This weather skin covers the top of a cargo drone, bears no flight load, and joins a lower shell 704 mm long and 302 mm wide along a level seam, from whose centre all sizes count. It closes over the upper half of four arm roots, 45.5 mm in diameter, that leave at seam height through x ±377, y ±186, 21° off the cross axis, and lies on six post heads at height 42.15 mm, x 0 and ±198, y ±117, each taking an 8 mm threaded fastener from above. Strips 12 mm high, glued inside, back the seam along sides and ends, and a foam ring on each arm root, 54 mm outside, presses on the shells' rim there. A cover's foam gasket rests at height 43.15 mm, from a 610 × 204 mm rectangle out to 642 × 226 mm, and at both ends out to x ±345 within y ±61; through it pass two batteries, together 413 × 150 mm, with plugs at (255, 42) and (-255, -42), and in it stand two electronics cases, 54 × 48 mm, centred on (263, -25) and (-263, 25), with their tops at height 49.3 mm. The 200 shells a year must keep out rain to IP43 from -20 to +40 °C.

A large, lightly loaded skin at 200 a year suits vacuum forming: one tool, one sheet of PC-ABS. The posts and the seam support it, so 1 mm is enough. The sides lean in 3° from the seam so that the shell leaves its tool.

The hatch is 588 × 182 mm with 24 mm corners, which clears the batteries, reaches past their plugs and leaves 4 mm beyond the electronics cases. Around it a rim rises 7 mm with 10° of draft. It keeps water on the gasket's side from running in, and with the lip of about 9 mm left inside it stiffens the cut edge.

The fuselage curves down toward nose and tail, so a low plinth carries the top out to x ±346.5 under the gasket. Its edge is rounded by 3 mm, so the flat ends near x ±344 and the gasket's last millimetre lies on the rounding. Four half-round horns, about 52 mm wide and 25 mm high outside at their ends, clear the arm roots.

A router opens the hatch and the horns. The six 8.5 mm holes are drilled in a jig, because they must meet the posts.

The part in build123d (millimetres):

```python
"""Upper shell."""

import math
from functools import cache
from build123d import *

MOTOR_XY, ARM_Z, ARM_SWEEP, ARM_L = 495, 480, 21, 302
ARM_SIN, ARM_COS = math.sin(math.radians(ARM_SWEEP)), math.cos(math.radians(ARM_SWEEP))
FOLD_X, FOLD_Y = MOTOR_XY - ARM_L * ARM_SIN, MOTOR_XY - ARM_L * ARM_COS
RAIL_H = 38.1
RAIL_WALL = 1.2
RAIL_Y = 117
PLATE_R = 6
POST_XS = (-198, 0, 198)
POST_L = 60
POST_HOLE = 8.5
SKIN, HULL_HALF_L, HULL_HALF_W, HULL_UP, HULL_DOWN = 1, 352, 151, 50, 95
HULL_FULL_END, HULL_FULL_UP, HULL_FULL_DOWN = 9, 5, 3.7  # 2 is an ellipse, more is squarer
ARCHES, ARCH_STEPS = 28, 30
HULL_DRAFT = 3  # each shell leans in from the seam
HORN_D, HORN_END, HORN_L, HORN_BLEND, HORN_CREST = 48.5, -28.5, 128, 100, 39
TOP_Z = -RAIL_H / 2 + RAIL_WALL + POST_L + SKIN
BOSS_D = 38
BOSS_FLARE = 34
BOSS_L = 48
BOSS_BLEND = 16
COAMING, COAMING_H, COAMING_DRAFT, COAMING_R, HATCH = (304, 101, 32), 7, 10, 4, (294, 91, 24)  # half length, half width, corner
PLINTH, PLINTH_H, PLINTH_R = (346.5, 62, 50), 12, 3  # carries the gasket under the cover's noses
SEAM_GLUE = 0.15
SKIRT = 2.8
THICK_SEAL_FITTED = 1.7
LEG_TOP = (208, 111, -100)
FOOT_XY = (350, 290)
LEG_WAY = (Vector(*FOOT_XY, -ARM_Z) - Vector(LEG_TOP)).normalized()


def rounded_polygon(points, radius):
    face = Face(Wire.make_polygon(points))
    return face.fillet_2d(radius, face.vertices())


def window(x0, x1, y0, y1, radius=PLATE_R):
    return rounded_polygon([(x0, y0), (x1, y0), (x1, y1), (x0, y1)], radius)


def beside_arm(along, across):
    """A place in plan, from the joint face of the arm at +x +y."""
    return FOLD_X + along * ARM_SIN + across * ARM_COS, FOLD_Y + along * ARM_COS - across * ARM_SIN


def hull_gap(side, x, y, z):
    """About how far a point lies outside the fuselage: a full-bodied trunk that is blended into a round horn at each arm."""
    x, (high, full) = abs(x), (HULL_UP, HULL_FULL_UP) if side > 0 else (HULL_DOWN, HULL_FULL_DOWN)
    lean = side * z * math.tan(math.radians(HULL_DRAFT))
    u, v, w = x / (HULL_HALF_L - lean), abs(y) / (HULL_HALF_W - lean), abs(z) / high
    across = (v ** full + w ** full) ** (1 / full) + 1e-9
    size = (u ** HULL_FULL_END + across ** HULL_FULL_END) ** (1 / HULL_FULL_END)
    share = (across / size) ** (HULL_FULL_END - 1)
    slope = math.hypot((u / size) ** (HULL_FULL_END - 1) / HULL_HALF_L, share * (v / across) ** (full - 1) / HULL_HALF_W, share * (w / across) ** (full - 1) / high)
    trunk = (size - 1) / slope
    along, aside = (x - FOLD_X) * ARM_SIN + (y - FOLD_Y) * ARM_COS, (x - FOLD_X) * ARM_COS - (y - FOLD_Y) * ARM_SIN
    horn = math.hypot(aside, z, min(along + HORN_L, 0)) - HORN_D / 2
    blend = HORN_BLEND / (1 + (max(z, 0) / HORN_CREST) ** 4)
    return min(trunk, horn) - max(1 - abs(trunk - horn) / blend, 0) ** 3 * blend / 6


def hull_point(side, start, way, wall):
    """Where a ray from inside meets the skin, or the face that lies one wall under it."""
    (x, y, z), (i, j, k), near, far = start, way, 0, 400
    for _ in range(22):
        t = (near + far) / 2
        p = (x + i * t, y + j * t, z + k * t)
        gap = hull_gap(side, *p)
        if -3 * wall < gap < 0:
            gap /= math.hypot(*(hull_gap(side, *(v + 0.01 * (m == n) for m, v in enumerate(p))) - gap for n in range(3))) / 0.01
        near, far = (t, far) if gap < -wall else (near, t)
    return start + way * near


def terrace(plan, low, high, radius, wall):
    """The +y half of a drafted, round-edged step on the fuselage's flat top."""
    (half_l, half_w, corner), lean = plan, math.tan(math.radians(COAMING_DRAFT))
    rims = [window(-half_l + d, half_l - d, -half_w + d, half_w - d, corner - d).outer_wire().moved(Pos(0, 0, TOP_Z + z)) for z in (low, high - wall) for d in [wall + z * lean]]
    step = Solid.make_loft(rims, ruled=True)
    return step.fillet(radius - wall, step.faces().sort_by(Axis.Z)[-1].edges()).split(Plane.ZX)


@cache
def flank(side, wall=0.0, past=0.0):
    """The +y half of the fuselage above (1) or below (-1) the arms, lofted through arches that fan round from one horn's end to the next.
    With a wall it is the room inside, which runs past the open ends."""
    end_x, end_y = beside_arm(HORN_END + past, 0)
    pivot, up, arches = Vector(0, end_y + end_x * ARM_SIN / ARM_COS, 0), Vector(0, 0, side), []
    for share in (n / ARCHES for n in range(ARCHES + 1)):
        angle = math.radians(ARM_SWEEP + (90 - ARM_SWEEP) * (0.4 * share + 0.6 * share ** 5))
        way = Vector(math.cos(angle), -math.sin(angle), 0)
        middle = pivot + way * min(end_x / ARM_COS / math.cos(angle - math.radians(ARM_SWEEP)), 0.9 * pivot.Y / -way.Y)
        a, b = hull_point(side, middle, way, wall), hull_point(side, middle, -way, wall)
        middle, half = (a + b) / 2, (a - b).length / 2
        high = (hull_point(side, middle, up, wall) - middle).length
        turns = [-0.25 + (math.pi + 0.5) * k / ARCH_STEPS - 0.1 * math.sin(math.tau * k / ARCH_STEPS) for k in range(ARCH_STEPS + 1)]
        arches.append([hull_point(side, middle, (way * half * math.cos(t) + up * high * math.sin(t)).normalized(), wall) for t in turns])
    arches += [[Vector(-p.X, p.Y, p.Z) for p in arch] for arch in arches[-2::-1]]
    body = Solid.make_loft([Wire([Edge.make_spline(arch, parameters=list(range(ARCH_STEPS + 1))), Edge.make_line(arch[-1], arch[0])]) for arch in arches])
    body = body.split(Plane((0, 0, side * (SEAM_GLUE / 2 - past)), z_dir=up)).split(Plane.ZX)
    if side > 0:
        return body.split(Plane((0, 0, TOP_Z - wall), z_dir=-up)).fuse(terrace(PLINTH, -PLINTH_H, 0, PLINTH_R, wall)).fuse(terrace(COAMING, -4, COAMING_H, COAMING_R, wall))
    flare = math.radians(BOSS_FLARE)
    tip = BOSS_D / 2 + wall * (math.tan(flare) - 1 / math.cos(flare))
    for sx in (1, -1):
        way = Vector(sx * LEG_WAY.X, LEG_WAY.Y, LEG_WAY.Z)
        seat = Plane(Vector(sx * LEG_TOP[0], *LEG_TOP[1:]) - way * (wall + THICK_SEAL_FITTED), x_dir=way.cross(up).cross(way), z_dir=-way)
        body = body.fuse(Solid.make_cone(tip, tip + BOSS_L * math.tan(flare), BOSS_L, seat))
    return body.fillet(BOSS_BLEND + wall, [e for f in body.faces().filter_by(GeomType.CONE) for e in f.edges().filter_by(GeomType.BSPLINE)])


COVER_POSTS = [(x, y) for x in POST_XS for y in (-RAIL_Y, RAIL_Y)]

outside, room = flank(1), flank(1, SKIN, SKIRT)
with BuildPart() as shell:
    add(outside)
    add(room, mode=Mode.SUBTRACT, clean=False)
    with BuildSketch(Plane.XY.offset(TOP_Z - 2 * SKIN)):
        RectangleRounded(2 * HATCH[0], 2 * HATCH[1], HATCH[2])
        with Locations(*COVER_POSTS):
            Circle(POST_HOLE / 2)
    extrude(amount=2 * COAMING_H, mode=Mode.SUBTRACT, clean=False)
    add(shell.part.mirror(Plane.XZ), clean=False)

result = shell.part
```
